- Lower link of a palletizing robot, between shoulder and elbow, 705 mm apart.
- Datum: the plane of both reducers' hub faces; plus is toward the reducers.
- Shoulder hub: 160 mm, twelve M10 on 124. Elbow hub: 130 mm, eight M10 on 104.
- At the shoulder, a sheet cover closes the far side at -99: six M5 on 166.
- At the elbow, a flanged pivot closes the far side at -67: spigot 136 mm, eight M8 on 156.
- Balancer: 36 mm eye on a 20 mm pin with a 36 mm head and an M12 end, 30 mm below and 129 mm behind the shoulder axis, at -47; pulls 5.2 kN.
- Shoulder bumpers: 50 mm across, at radius 150 and +27, tips 70° behind and 115° ahead of vertical. Meet them at 42° back and 87° forward, with 33 kN. Stay clear of the frame's web, at +43.
- Two elbow buffers, 25 x 60 mm and 35 long, at radius 130 and +11.5, tips 3° and 45° rearward of the arm; 31 kN.
- At rest: 1,180 N m at the shoulder, 400 at the elbow.
- Cables run inside, held by an M6 clip at each end; an M6 screw at the shoulder earths the arm.
- 300 a year.

Cables inside and lugs on every side call for a hollow casting. Ductile iron is chosen because a 33 kN blow from a stop should bend a lug, not crack it.

The body is a closed box with 10 mm walls. It is 198 mm deep near the shoulder and 122 mm near the elbow, as the moment falls from 1,180 to 400 N m.

Both ends are open on the far side, 150 and 136 mm wide. These openings carry the core in the mould. Later they let a key reach the M10 screws, whose heads lie inside on an 18 mm floor.

The mould parts at -47, the middle of the balancer's fork, so the outsides of both fork lugs draw freely; a small core forms the gap between them.

One bar across the shoulder end meets both bumpers. Its ends lie 28° to either side of the arm, because 70 - 42 and 115 - 87 are both 28. The elbow's buffers stand back to back on a single wedge.

The part in CadQuery (millimetres):

```python
"""Lower arm: x runs from shoulder to elbow, y to the rear, and z to the right, toward the reducers. The hub faces, the brief's datum, lie at z = -57."""

from math import acos, atan2, cos, degrees, hypot, radians, sin, tan
import cadquery as cq

NX = (-1, 0, 0)
PZ = (0, 0, 1)
NZ = (0, 0, -1)
CLEAR = {3: 3.4, 4: 4.5, 5: 5.5, 6: 6.6, 8: 9, 10: 11, 12: 13.5, 16: 18.5}
CAP_HEAD = {3: 5.5, 4: 7, 5: 8.5, 6: 10, 8: 13, 10: 16, 12: 18}  # ISO 4762: head


def polar(r, angle, centre=(0, 0)):
    return centre[0] + r * cos(radians(angle)), centre[1] + r * sin(radians(angle))


def ring(circle, count, start=0, centre=(0, 0)):
    return [polar(circle / 2, start + 360 * k / count, centre) for k in range(count)]


def grid(xs, ys):
    return [(x, y) for x in xs for y in ys]


def both(v, centre=0):
    return centre - v, centre + v


def level(points, z):
    return [(x, y, z) for x, y in points]


def toward(at, out):
    out = cq.Vector(*out)
    return cq.Location(cq.Plane(cq.Vector(*at), cq.Vector(0, 1, 0).cross(out), out))


def turned(profile, places, out):
    """A tool turned from that profile (radius, height), at each of the places."""
    tool = cq.Workplane("XZ").polyline(profile).close().revolve(360, (0, 0, 0), (0, 1, 0)).val()
    return cq.Compound.makeCompound([tool.moved(toward(p, out)) for p in places])


def holes(at, out, d, depth, sink=None):
    r = d / 2
    mouth = [(r, -sink[1]), (sink[0] / 2, -sink[1]), (sink[0] / 2, 0)] if sink else [(r, 0)]
    return turned([(0, -depth), (r, -depth), *mouth, (0, 0)], at, out)


def seat(at, out, d, depth, fit=False):
    r = d / 2
    mouth = [(r, -0.5), (r + 0.5, 0)] if fit else [(r, 0)]
    return turned([(0, -depth), (r, -depth), *mouth, (0, 0)], [at], out)


def clear(at, out, screw, depth, sink=0):
    return holes(at, out, CLEAR[screw], depth, (CAP_HEAD[screw] + (1 if screw < 8 else 2), sink) if sink else None)


def faced(at, out, d, depth=4):
    """A round face at that place, cleared of its casting stock."""
    return seat(tuple(p + depth * o for p, o in zip(at, out)), out, d, depth)


def gauge_hole(at, out, depth):
    """One of two holes that a gauge pin lines up to master an axis."""
    return holes([at], out, 8, depth)


def dressed(at, out, high, top, length=70):
    """The small flat that is left where a gate is milled off, from that far above its parting."""
    (x, y, z), (u, v, _) = at, out
    plane = cq.Plane((x + 10 * u, y + 10 * v, z + top), (-v, u, 0), PZ if top > 0 else NZ)
    return cq.Workplane(plane).rect(length, 20).extrude(-(abs(top) + high + 4)).val()


DRAFT, STOCK = 1.5, 3  # of the castings
UNIT_EASY = 0.06
ARM_LENGTH = 705
CLEVIS = (-30, 129)  # the balancer's pivot on this arm
ARM_FACE = -57
BALANCER_SIDE = -104
BUFFER_FACE = (25, 60)
BUFFER_LONG = 35
BUFFER_BOLTS = grid((0,), both(10))
BUMPER_D = 50


def bumper_base(tip, heading, long):
    """In side view, the foot of a bumper that points that way along x and ends at that place."""
    return cq.Location((*polar(-long, heading, tip), 0), (0, 0, 1), heading)


def bumper_seat(base, root, z):
    """A bumper stands square on the drafted face of its lug, which is drawn from that root."""
    lean = cq.Location((0, 0, root), (0, 1, 0), DRAFT if z < root else -DRAFT)
    return cq.Plane(base * lean * cq.Location((0, 0, z - root), (0, 1, 0), 90))


SHOULDER_HUB, SHOULDER_HUB_BOLTS = 160, ring(124, 12, 15)
ELBOW_HUB, ELBOW_HUB_BOLTS = 130, ring(104, 8, 22.5)
FORK_GAP = 40
FORK_CAST = FORK_GAP + 4
PIN_PILOT = 7


def fork_seat(at, middle, left, thick):
    """The bore for a link pin's head in a fork's left lug, and through it the pilot bore and thread in the right one."""
    face = middle + FORK_GAP / 2
    return [seat((*at, left), NZ, 36, face - left, True), seat((*at, face), NZ, 20, PIN_PILOT, True), holes([(*at, face + PIN_PILOT)], NZ, 12, thick - PIN_PILOT)]


WEB_SIDES = (-14, 18)
FORK_R = 30
DOG_R = 150
DOG_HALF = 28
SHOULDER_GAUGE_R = 142
ARM_ROWS = [(0, -94, 90, -151, -62), (150, -108, 90, -153, -60), (385, -84, 88, -149, -60), (640, -54, 68, -119, -62)]
ARM_WALL, HUB_R, HUB_LEFT, HEAD_R, HEAD_LEFT, HUB_FLOOR, ARM_CLIP_AT = 10, 100, -156, 120, -124, -75, -87
HUB_OPENING, HEAD_OPENING, HUB_COVER_BOLTS, TRUNNION_BOLTS = 150, 136, ring(166, 6), ring(156, 8, 22.5)
HUB_SEAM, HEAD_SEAM = 81, 108  # the angles of the seams across the two rims
HUB_HEADING, HEAD_HEADING, CLIP_REACH, CLIP_BEYOND = 35, -88, 18, 16  # the harness is held just beyond each axis, which spreads its bend
ARM_CLIPS = [polar(CLIP_REACH, HUB_HEADING + 90, polar(CLIP_BEYOND, HUB_HEADING)), polar(CLIP_REACH, HEAD_HEADING + 90, polar(-CLIP_BEYOND, HEAD_HEADING, (ARM_LENGTH, 0)))]
ARM_EARTH_POST = polar(32, HUB_HEADING - 90)
CLEVIS_SIDES, ARM_VENTS = (BALANCER_SIDE - 38, BALANCER_SIDE + 44), [(185, -70), (185, 55), (500, -40), (500, 45)]
ARM_TOOLING = [holes(level(ARM_VENTS, z), out, 6.6, 34) for z, out in ((-60, PZ), (-153, NZ))]  # holes to clamp it by
ELBOW_STOP_R, ELBOW_STOP_TURN, ELBOW_GAUGE_R, DOG_TIP = 130, 24, 140, WEB_SIDES[0] - 3  # the lug of the elbow's buffers stands so far round to the rear
STOP_BOSS, ELBOW_STOP = 25, polar(ELBOW_STOP_R, 180 - ELBOW_STOP_TURN - 6, (ARM_LENGTH, 0))  # the boss under the lug and its rear buffer
BUFFER_SPREAD, BUFFER_AT = 21, ARM_FACE - 1 + BUFFER_FACE[0] / 2  # the buffers' faces lie so many degrees to either side of the lug
ELBOW_STOPS = [bumper_base(polar(ELBOW_STOP_R, face, (ARM_LENGTH, 0)), face + turn, BUFFER_LONG - (BUFFER_AT - BALANCER_SIDE) * tan(radians(DRAFT)))
               for face, turn in zip(both(BUFFER_SPREAD, 180 - ELBOW_STOP_TURN), both(90))]
BUFFER_SEATS, BUFFER_LUG_TIP = [bumper_seat(base, BALANCER_SIDE, BUFFER_AT) for base in ELBOW_STOPS], BUFFER_AT + BUFFER_FACE[0] / 2
BUFFER_HOLES = [holes([plane.toWorldCoords(at).toTuple() for at in BUFFER_BOLTS], plane.zDir.toTuple(), 5, 8) for plane in BUFFER_SEATS]
ARM_CUTS = [
    dressed((-HUB_R + 1.5, 0, BALANCER_SIDE), NX, 20, -52),
    *[cut for x, hub, hub_bolts in ((0, SHOULDER_HUB, SHOULDER_HUB_BOLTS), (ARM_LENGTH, ELBOW_HUB, ELBOW_HUB_BOLTS)) for cut in (
        faced((x, 0, ARM_FACE + 3), PZ, hub + 24), seat((x, 0, ARM_FACE + 3), PZ, hub + UNIT_EASY, 3, True),
        clear([(x + u, v, HUB_FLOOR - 2) for u, v in hub_bolts], NZ, 10, 26, 2))],
    faced((0, 0, HUB_LEFT), NZ, 196), holes(level(HUB_COVER_BOLTS, HUB_LEFT), NZ, 5, 9),
    faced((ARM_LENGTH, 0, HEAD_LEFT), NZ, 190), seat((ARM_LENGTH, 0, HEAD_LEFT), NZ, HEAD_OPENING, 15, True),
    holes([(ARM_LENGTH + x, y, HEAD_LEFT) for x, y in TRUNNION_BOLTS], NZ, 8, 14),
    holes(level([*ARM_CLIPS, ARM_EARTH_POST], ARM_CLIP_AT), NZ, 6, 14),
    *fork_seat(CLEVIS, BALANCER_SIDE, CLEVIS_SIDES[0], 24),
    gauge_hole((SHOULDER_GAUGE_R, 0, DOG_TIP), PZ, 14), gauge_hole((ARM_LENGTH - ELBOW_GAUGE_R, 0, ARM_FACE - 3), PZ, 18)]


def belt(*wheels):
    """The outline of a belt laid anticlockwise round circles (x, y, radius)."""
    pairs = list(zip(wheels, wheels[1:] + wheels[:1]))
    normals = [degrees(atan2(b[1] - a[1], b[0] - a[0]) - acos((a[2] - b[2]) / hypot(b[0] - a[0], b[1] - a[1]))) for a, b in pairs]
    outline = cq.Workplane("XY").moveTo(*polar(wheels[0][2], normals[-1], wheels[0]))
    for k, (a, b) in enumerate(pairs):
        come, go = normals[k - 1], normals[k]
        outline = outline.threePointArc(polar(a[2], come + (go - come) % 360 / 2, a), polar(a[2], go, a)).lineTo(*polar(b[2], go, b))
    return outline.close().val()


def corners(*points):
    """A polygon, anticlockwise, with corners (x, y) or (x, y, radius)."""
    face = cq.Face.makeFromWires(cq.Wire.makePolygon([cq.Vector(*p[:2]) for p in points], close=True))
    for p in points:
        if len(p) == 3:
            corner = min(face.Vertices(), key=lambda v: hypot(v.X - p[0], v.Y - p[1]))
            face = face.fillet2D(p[2], [corner])
    return face.outerWire()


def disc(r, at=(0, 0)):
    return cq.Wire.makeCircle(r, cq.Vector(*at[:2]), cq.Vector(0, 0, 1))


def panel(size, radius, at=(0, 0)):
    (x0, x1), (y0, y1) = both(size[0] / 2, at[0]), both(size[1] / 2, at[1])
    return corners((x0, y0, radius), (x1, y0, radius), (x1, y1, radius), (x0, y1, radius))


def prism(outline, z0, z1, edge=0):
    body = cq.Workplane("XY").add(outline).toPending().extrude(z1 - z0)
    if edge:
        body = body.faces("|Z").edges().fillet(edge)
    return body.translate((0, 0, z0))


def boss(outline, root, tip, edge=0):
    """An outline drawn from root to tip with casting draft, its far edge rounded."""
    body = cq.Workplane("XY").add(outline).toPending().extrude(abs(tip - root), taper=DRAFT)
    if edge:
        body = body.faces(">Z").edges().fillet(edge)
    if tip < root:
        body = body.mirror("XY")
    return body.translate((0, 0, root))


def slab(outline, z0, z1, parting, edge=0):
    """A cast body with draft to both sides of its parting."""
    return boss(outline, parting, z0, edge).union(boss(outline, parting, z1, edge))


def limb(rows, parting, corner, wall=0):
    """A box section lofted along x, with draft from its parting and round corners; with a wall, the room inside it."""
    sections, lean = [], tan(radians(DRAFT + 0.5))
    for x, *sides in rows:
        y0, y1, z0, z1 = (v + wall * way for v, way in zip(sides, (1, -1, 1, -1)))
        low, high = (parting - z0) * lean, (z1 - parting) * lean
        if wall:
            points = [(y0, z0, corner), (y1, z0, corner), (y1, z1, corner), (y0, z1, corner)]
        else:
            points = [(y0 + low, z0, corner), (y1 - low, z0, corner), (y1, parting), (y1 - high, z1, corner), (y0 + high, z1, corner), (y0, parting)]
        sections.append(corners(*points).moved(cq.Location(cq.Plane.named("YZ", (x, 0, 0)))))
    return cq.Solid.makeLoft(sections, True)


def seam(rows, x, parting, corner):
    """The low bead that runs round a limb where two blocks of its pattern meet."""
    def row(at, proud):
        a, b = next(pair for pair in zip(rows, rows[1:]) if pair[1][0] >= at)
        return at, *[p + (q - p) * (at - a[0]) / (b[0] - a[0]) + proud * way for p, q, way in zip(a[1:], b[1:], (-1, 1, -1, 1))]
    return limb([row(x - 2.5, -0.8), row(x, 1.2), row(x + 2.5, -0.8)], parting, corner)


def rim_seam(r, angle, centre, sides, parting):
    """The same bead across the rim of a drum."""
    return slab(disc(4, polar(r - 2.8, angle, centre)), sides[0] + 8, sides[1] - 8, parting)


def fork_pad(at, middle):
    return prism(disc(17, at), middle + FORK_GAP / 2 - STOCK, middle + FORK_CAST / 2 + 1)


def clevis_lug():
    return belt((*CLEVIS, FORK_R), (-72, 40, 10), (50, 76, 10))


def shoulder_dog():
    """One bar across the arm, whose radial ends meet the two bumpers."""
    inner, outer = both(BUMPER_D / 2 + 1, DOG_R)
    return corners((*polar(inner, -DOG_HALF), 4), (*polar(outer, -DOG_HALF), 4), (SHOULDER_GAUGE_R + 14, 0, 40),
                   (*polar(outer, DOG_HALF), 4), (*polar(inner, DOG_HALF), 4), (SHOULDER_GAUGE_R - 14, 0, 40))


def buffer_lug():
    """The wedge that the elbow's two buffers stand on, back to back."""
    return corners(*[(*cq.Plane(base).toWorldCoords((0, y)).toTuple()[:2], 3) for base in ELBOW_STOPS for y in both(BUFFER_FACE[1] / 2 + 3)])


def lower_arm_skin():
    head = (ARM_LENGTH, 0)
    skin = (
        cq.Workplane(obj=limb(ARM_ROWS, BALANCER_SIDE, 10))
        .union(slab(disc(HUB_R), HUB_LEFT + 1, ARM_FACE - 2, BALANCER_SIDE, 5))
        .union(slab(disc(HEAD_R, head), HEAD_LEFT + 1, ARM_FACE - 2, BALANCER_SIDE, 4))
    )
    for at, r, tip in (((0, 0), 91, HUB_LEFT - STOCK), (head, 89, HEAD_LEFT - STOCK),
                       ((0, 0), SHOULDER_HUB / 2 + 9, ARM_FACE + 3 + STOCK), (head, ELBOW_HUB / 2 + 9, ARM_FACE + 3 + STOCK)):
        skin = skin.union(boss(disc(r, at), BALANCER_SIDE, tip))
    for inner, outer in zip(both(FORK_CAST / 2, BALANCER_SIDE), CLEVIS_SIDES):
        skin = skin.union(boss(clevis_lug(), inner, outer, 3))
    skin = (
        skin.union(fork_pad(CLEVIS, BALANCER_SIDE))
        .union(boss(shoulder_dog(), ARM_FACE - 8, DOG_TIP, 2))
        .union(boss(disc(STOP_BOSS, ELBOW_STOP), BALANCER_SIDE, ARM_FACE - 2))
        .union(boss(disc(STOP_BOSS, ELBOW_STOP), BALANCER_SIDE, BALANCER_SIDE - 6, 4))
        .union(boss(buffer_lug(), BALANCER_SIDE, BUFFER_LUG_TIP))
        .union(boss(buffer_lug(), BALANCER_SIDE, BALANCER_SIDE - 6, 2))
        .union(boss(belt((520, 58, 9), (590, 50, 9)), -118, -135, 3))  # ribbed pad for a user's cable bracket
    )
    for k in range(4):
        skin = skin.union(boss(panel((8, 14), 3, (524 + 21 * k, 57.5 - 2.4 * k)), -132, -138, 1))
    for x in (ARM_ROWS[1][0], ARM_ROWS[2][0]):
        skin = skin.union(seam(ARM_ROWS, x, BALANCER_SIDE, 10))
    return (
        skin.union(rim_seam(HUB_R, HUB_SEAM, (0, 0), (HUB_LEFT, ARM_FACE), BALANCER_SIDE))
        .union(rim_seam(HEAD_R, HEAD_SEAM, head, (HEAD_LEFT, ARM_FACE), BALANCER_SIDE))
    )


def lower_arm_core():
    head = (ARM_LENGTH, 0)
    core = (
        cq.Workplane(obj=limb([(55, *ARM_ROWS[0][1:4], -70), *ARM_ROWS[1:3], (625, -55, 68, -118, -69)], BALANCER_SIDE, 6, ARM_WALL))
        .union(prism(disc(HUB_R - 12), HUB_LEFT + 15, HUB_FLOOR - 2, 4))
        .union(prism(disc(HEAD_R - 12, head), HEAD_LEFT + 14, HUB_FLOOR - 2, 4))
        .union(prism(disc(HUB_OPENING / 2), HUB_LEFT - STOCK, BALANCER_SIDE))
        .union(prism(disc(HEAD_OPENING / 2 - STOCK, head), HEAD_LEFT - STOCK, BALANCER_SIDE))
        .union(slab(belt((*polar(80, 200), 16), (*polar(125, 195), 20), (*polar(135, 235), 20), (*polar(125, 272), 20), (*polar(80, 268), 16)), -126, -82, BALANCER_SIDE, 6))  # harness slots
        .union(slab(belt((*polar(100, -122, head), 12), (*polar(145, -128, head), 14), (*polar(155, -88, head), 14), (*polar(145, -36, head), 14), (*polar(100, -40, head), 12)),
                    -109, -70, BALANCER_SIDE, 3))
    )
    for at, centre in zip((*ARM_CLIPS, ARM_EARTH_POST), ((0, 0), head, (0, 0))):
        core = core.cut(prism(belt((*at, 12), (*centre, 12)), ARM_CLIP_AT, ARM_FACE))
    return core.cut(prism(disc(STOP_BOSS - 1, ELBOW_STOP), HEAD_LEFT, ARM_FACE))


arm = lower_arm_skin().cut(lower_arm_core())
for tool in (*ARM_TOOLING, *ARM_CUTS, *BUFFER_HOLES):
    arm = arm.cut(cq.Workplane(obj=tool))

result = arm
```
